- Job: hold a quadcopter's control antenna upright at the tail, and keep the two battery leads out of the rear propellers.
- Datum: midway between the two mounting screws, on top of the frame's prongs.
- Mounting: 2.4 mm holes at ±9 sideways, reached from below, in prongs 3.4 mm thick with 13.2 mm free between them.
- Antenna: self-adhesive flexible dipole, 15.4 × 6.4 × 0.2 mm.
- Leads: two, 2.3 mm thick and soft. They rise from a pack about 40 ahead and 45 below to a plug 16 ahead and 2 above.
- Rotor discs: radius 25.5, centred ±30.5 sideways and 35.8 ahead, blades 20 below.
- Cage: inner face on a ball of 73.6 mm radius, centred 66.3 ahead and 1.7 below.
- Cage lugs: two above the prongs and two below, 5.6 mm round, at ±9 sideways and 5.6 behind; the upper ones stand 1.8 above the datum, and their 4 mm screw heads reach 3.4; the lower ones reach 5.2 below it.
- A snagged lead may pull with 10 N.
- 500 a year.

The leads would otherwise hang near the 10 mm gap between the rear discs, so the post reaches down as well as up. That shape, with a hooked clip, suits nylon powder printing in PA12, lying on its back.

A plate 12.6 mm wide and 3.2 mm thick drops between the prongs with 0.3 mm of play a side. Ears 4.6 mm high rest on the prongs and take thread-forming screws in 1.6 mm holes. The dipole sticks in a recess 0.6 mm deep, below the plate's surface.

Under the plate a stalk carries the clip, about 17 mm below the prongs' top. Its slot is 5.2 × 2.6 mm for two leads side by side. The mouth is 2 mm, narrower than a lead, so each is pressed in and stays. With 10 N at the clip, the plate just under the ears sees about 12 MPa, and the material bears some 45 MPa. The ears' necks, 2 × 4.6 mm each, are twisted by the same pull at about 21 MPa of shear, against some 26 MPa.

The clip's hook sets its walls at 2.5 mm. If the lead nearer the mouth pulls forward with 10 N, the hook's closed end, 2.5 × 3 mm, is bent on a lever of 5.15 mm and sees about 18 MPa, and some 26 where the slot is round. With walls of 1.5 mm it would see about 44 MPa, and more where the slot is round, so it might break and let the leads go toward the propellers.

The part in CadQuery (millimetres):

```python
"""Antenna post. Its plate drops between the frame's tail prongs, and its ears are screwed to them from below.

The origin is the centre of the cage's ball, 66.3 ahead of the brief's datum and 1.7 below it; y runs toward the tail, z up."""

import cadquery as cq

RING_SEAT = 1.7
FOOT_X = 9  # the mounting screws, to each side of the middle
M2_PILOT = 1.6
MOUNT_SCREW_L = 8
MOUNT_D = 4.8
POST_MOUNT = (FOOT_X, 66.3)
MOUNT_TOP = MOUNT_SCREW_L - RING_SEAT
CLIP_Y, CLIP_Z, CLIP_T, CLIP_SLOT, CLIP_MOUTH, CLIP_WALL = 61, -15.5, 3, (5.2, 2.6), 2, 2.5  # keeps the pack's 18 AWG leads off the propellers
POST_W, POST_T, POST_Y, POST_TOP = 12.6, 3.2, 66.4, 17
DIPOLE_Z = 7.7
DIPOLE_RECESS = (8.6, 16, 0.6)

POST_MOUNTS = [POST_MOUNT, (-POST_MOUNT[0], POST_MOUNT[1])]

slot_x, slot_y = CLIP_SLOT
clip_w, clip_back, clip_top = slot_x + 2 * CLIP_WALL, CLIP_Y + slot_y / 2, CLIP_Z + CLIP_T / 2

plate = (
    cq.Workplane("XY", origin=(0, POST_Y, -RING_SEAT))
    .box(POST_W, POST_T, POST_TOP + RING_SEAT, centered=(True, False, False))
    .edges("|Y and >Z").fillet(1.8)
    .edges("|Y and <Z").chamfer(1)
)

# ears
ear_plane = cq.Workplane("XY", origin=(0, 0, RING_SEAT))
ear_h = MOUNT_TOP - RING_SEAT
ears = (
    cq.Workplane("XY", origin=(0, POST_Y, RING_SEAT))
    .box(2 * FOOT_X, 2, ear_h, centered=(True, False, False))
    .union(ear_plane.pushPoints(POST_MOUNTS).circle(MOUNT_D / 2).extrude(ear_h))
    .cut(ear_plane.pushPoints(POST_MOUNTS).circle(M2_PILOT / 2).extrude(ear_h))
)

recess = (
    cq.Workplane("XZ", origin=(0, POST_Y, DIPOLE_Z))
    .rect(*DIPOLE_RECESS[:2])
    .extrude(-DIPOLE_RECESS[2])
    .edges("|Y").fillet(1)
)

# the clip's stalk
stalk = (
    cq.Workplane("YZ")
    .polyline([
        (POST_Y, -RING_SEAT),
        (clip_back + 1, clip_top),
        (clip_back + 1, clip_top - CLIP_T),
        (clip_back + 1 + POST_T, clip_top - CLIP_T),
        (POST_Y + POST_T, -RING_SEAT),
    ])
    .close()
    .extrude(clip_w / 2, both=True)
)

# the soft leads are pushed in from the side, one by one
clip_plane = cq.Workplane("XY", origin=(0, CLIP_Y, CLIP_Z))
mouth = (
    clip_plane
    .polyline([
        (0, CLIP_MOUTH / 2),
        (clip_w / 2 - 0.8, CLIP_MOUTH / 2),
        (clip_w / 2, slot_y / 2),
        (clip_w / 2, -slot_y / 2),
        (clip_w / 2 - 0.8, -CLIP_MOUTH / 2),
        (0, -CLIP_MOUTH / 2),
    ])
    .close()
    .extrude(CLIP_T / 2, both=True)
)
clip = (
    clip_plane
    .box(clip_w, slot_y + 2 * CLIP_WALL, CLIP_T)
    .edges("|Z").fillet(0.5)
    .cut(clip_plane.slot2D(slot_x, slot_y).extrude(CLIP_T / 2, both=True))
    .cut(mouth)
)

result = plate.union(ears).cut(recess).union(stalk).union(clip)
```
